Design the output shaft of a planetary gearbox, together with whatever carries its last three planets. All distances run back from the shaft's tip.

The customer's hub needs 20 h7 over 36 mm, a 6 x 6 x 28 key centred at 18, and an M6 thread 16 deep in the end. Two bearings, 25 x 12, sit at 39 to 51 and 52.75 to 64.75, with a circlip in the housing between their outer rings and a spacer ring between the inner ones. The planets are 23.1 mm across and 13 wide, with a 0.5 mm washer on each side. They turn on 10 x 25 mm ground pins at 18.33 mm radius, and the first washer starts at 72.8. A 16.4 mm sun gear enters between them from behind. The ring gear round them is 57.3 mm inside, and the next stage begins at 92.

It runs at 137.5 rpm with 61 N m, starts with 110 N m and sees rare peaks of 176 N m, plus 750 N sideways at the key. We build 300 a year.

A joint between carrier and shaft would have to pass 176 N m, so I turn both from one tempered 42CrMo4 bar. No hardening follows, and the ground seats stay true.

The carrier is a 55 mm cage with three windows 28 mm wide and 14.2 mm long, which leaves the planets 0.2 mm of end play. Three posts join a 4.5 mm cheek to a 7.5 mm plate. Each pin is pressed through the cheek and 6.3 mm into the plate, down to a step. At peak it carries 176 / (3 x 0.01833) = 3.2 kN; held at both ends it bends a quarter as hard as it would from the plate alone. The cheek's 19 mm bore lets the sun through.

The keyway is the weakest section. The 16.5 mm circle left beside it sees about 200 MPa in torsion at peak, which this steel bears. A 28 mm shoulder behind the inner bearing keeps the shaft from coming out, and a circlip in the groove in front of the outer bearing keeps it from sliding back.

The model, in OpenSCAD:

```openscad
// Output shaft. One piece with the second stage's carrier; its end is 20 h7 x 36 with a DIN 6885 keyway.
// z = 0 is the plate's face toward the planets, 72.8 behind the tip, and +z runs to the tip.
// Stations such as GEAR_FACE and OUTER_BEARING are measured forward from a point 162 behind the tip.

$fn = 180;
eps = 0.01;

LEAD = 0.4;  // lead-in on shaft ends, spigots and bores
PRESS = 0.03;
SEAT = 0.01;  // k6 under a bearing's inner ring
PIN_GRIP = 0.02;  // holes for dowels and seats for keys are so much under size
THREAD_D = 6;
PITCH = 1;
DRILL_POINT = tan(20);  // height of a 140 degree point over its radius

// B6005
BEARING_BORE = 25;
BEARING_WIDTH = 12;

CLIP_25_GROOVE = 23.9;
CLIP_25_SLOT = 1.3;
CLIP_47_THICK = 1.75;  // DIN 472

KEY_WIDTH = 6;
KEY_LENGTH = 28;
KEY_SUNK = 3.5;

GEAR_FACE = 122;
OUTPUT_D = 20;
COLLAR_END = GEAR_FACE + 4;
SHAFT_TIP = GEAR_FACE + 40;
TIP_CHAMFER = 1;

// second stage
PLANET_RADIUS = 18.33;
PIN = 10;
PIN_LENGTH = 25;
PLANET_WIDTH = 13;
CARRIER_D = 55;
CARRIER_THICK = 7.5;
CARRIER_FACE = 89.2;
CHEEK = 4.5;
CHEEK_BORE = 19;
WINDOW = 28;

PLANET_ANGLES = [0, 120, 240];
WASHER = 0.5;
PLANET_PLAY = 0.2;
CAGE_FLOOR = 4;
CAGE_CORNER = 3.5;
PIN_VENT = 5;
OUTER_BEARING = 111;
SHOULDER_D = 28;
INNER_BEARING = OUTER_BEARING - CLIP_47_THICK - BEARING_WIDTH;
END_THREAD = 16;  // M6 in the shaft's front end, DIN 332 DR
END_CENTRE = 9;

PLANET_ROOM = PLANET_WIDTH + 2 * WASHER + PLANET_PLAY;
// Where the carrier's cheek and its pins begin, from the carrier's face.
CAGE_START = -PLANET_ROOM - CHEEK;

OUT = CARRIER_FACE;
TIP = SHAFT_TIP - OUT;
OUTPUT_KEY_AT = (COLLAR_END + SHAFT_TIP) / 2;


// The turned piece, with its circlip groove.
module output_shaft() {
    carrier_r = CARRIER_D / 2;
    seat_r = (BEARING_BORE + SEAT) / 2;
    output_r = (OUTPUT_D - SEAT) / 2;
    collar = COLLAR_END - OUT;
    groove = OUTER_BEARING + BEARING_WIDTH - OUT;

    rotate_extrude()
        polygon([
            // carrier
            [carrier_r - LEAD, CAGE_START],
            [carrier_r, CAGE_START + LEAD],
            [carrier_r, CARRIER_THICK - LEAD],
            [carrier_r - LEAD, CARRIER_THICK],
            // shoulder
            [SHOULDER_D / 2 + LEAD, CARRIER_THICK],
            [SHOULDER_D / 2, INNER_BEARING - OUT],
            // bearing seat and circlip groove
            [seat_r, INNER_BEARING - OUT],
            [seat_r, groove],
            [CLIP_25_GROOVE / 2, groove],
            [CLIP_25_GROOVE / 2, groove + CLIP_25_SLOT],
            [seat_r, groove + CLIP_25_SLOT],
            [seat_r, collar - LEAD],
            [seat_r - LEAD, collar],
            // output end
            [output_r, collar],
            [output_r, TIP - TIP_CHAMFER],
            [output_r - TIP_CHAMFER, TIP],
            [0, TIP],
            // bore of the cheek
            [0, 0],
            [CHEEK_BORE / 2, 0],
            [CHEEK_BORE / 2, CAGE_START + LEAD],
            [CHEEK_BORE / 2 + LEAD, CAGE_START]
        ]);
}

// A blind thread, and the tap drill's hole two pitches beyond it, into -z.
module tapped(d, depth) {
    core = d - PITCH;
    drilled = depth + 2 * PITCH;
    rotate_extrude()
        polygon([
            [0, -drilled - core / 2 * DRILL_POINT],
            [core / 2, -drilled],
            [core / 2, -depth],
            [d / 2, -depth],
            [d / 2, eps],
            [0, eps]
        ]);
}

// A keyway on the +x side of the shaft.
module key_seat() {
    width = KEY_WIDTH - PIN_GRIP;
    travel = (KEY_LENGTH - width) / 2;
    hull()
        for (z = [-travel, travel])
            translate([OUTPUT_D / 2 - KEY_SUNK, 0, OUTPUT_KEY_AT - OUT + z])
                rotate([0, 90, 0])
                    cylinder(h = KEY_WIDTH, d = width);
}

// Through the cheek and into the plate, where the pin stops on a step; into +z.
module pin_seat() {
    r = (PIN - PRESS) / 2;
    end = CARRIER_THICK - CAGE_START;
    rotate_extrude()
        polygon([
            [0, -eps],
            [r + LEAD + eps, -eps],
            [r, LEAD],
            [r, PIN_LENGTH],
            [PIN_VENT / 2, PIN_LENGTH],
            [PIN_VENT / 2, end + eps],
            [0, end + eps]
        ]);
}

module planet_window() {
    side = WINDOW / 2 - CAGE_CORNER;
    hull()
        for (y = [-side, side], z = [CAGE_CORNER - PLANET_ROOM, -CAGE_CORNER])
            translate([CAGE_FLOOR, y, z])
                rotate([0, 90, 0])
                    cylinder(h = CARRIER_D / 2, r = CAGE_CORNER);
}

// A window for each planet; the three posts between them tie the cheek to the plate,
// so that both ends of each pin are held.
module cage() {
    for (angle = PLANET_ANGLES)
        rotate([0, 0, angle]) {
            planet_window();
            translate([PLANET_RADIUS, 0, CAGE_START])
                pin_seat();
        }
}

difference() {
    output_shaft();
    cage();
    key_seat();
    translate([0, 0, TIP])
        tapped(THREAD_D, END_THREAD);
    translate([0, 0, TIP - END_CENTRE / 2])
        cylinder(h = END_CENTRE / 2 + eps, r1 = 0, r2 = END_CENTRE / 2 + eps);
}
```
